The nose of a combat robot has to come off for repair. On each side it needs a piece that is welded to the nose's rear edge and screwed to the hull's side wall. Two a year, one left and one right, preferably the same part.

Take the wall's lower front corner as datum, with distances along the wall and upward. The nose's side sheet is 2 mm thick and ends at 0, over the wall's full height, where its inner face meets the wall's outer face. The wall is flat there. Behind it the frame has two M6 nuts, 24 mm along, at 22 and 62 mm up. The deck's edge runs along the top, 86 mm up at the front and rising about 34 mm in 100.

An opponent resting on the nose can put 1,000 N on its rear edge, shared by both sides.

A flat plate on the outside of the wall is enough: its front edge takes the weld, and its face takes the screws. It is laser-cut from S235, which welds to the nose's sheet without trouble. At 3 mm it is thicker than the nose's 2 mm, so that sheet's whole edge has something to land on.

It is 38 mm wide, which leaves 14 mm behind the screws. Its height is 84 mm at the front and 96 mm at the rear, so the top follows the deck's edge and stays 2 to 3 mm below it.

Two 6.6 mm holes match the nuts. With 500 N a side at a lever of 24 mm, each screw carries about 390 N, which is little for an M6. Nothing is bent or countersunk, so the same piece, turned over, fits the other side.

The part in CadQuery (millimetres):

```python
"""Nose band. x along the wall, y upward; the wall's lower front corner is at y = 20. The same piece, turned over, serves the right side."""

import cadquery as cq

CLEAR = {3: 3.4, 4: 4.5, 5: 5.5, 6: 6.6, 8: 9, 10: 11, 12: 13.5}  # ISO 273 clearance holes
BELLY = 20
BAND_W, BAND_T, BAND_TOP = 38, 3, (104, 116)
BAND_SCREWS = [(24, 42), (24, 82)]  # x, y

band = (
    cq.Workplane("XY")
    .polyline([(0, BELLY), (BAND_W, BELLY), (BAND_W, BAND_TOP[1]), (0, BAND_TOP[0])])
    .close()
    .pushPoints(BAND_SCREWS)
    .circle(CLEAR[6] / 2)
    .extrude(BAND_T / 2, both=True)
)

result = band
```
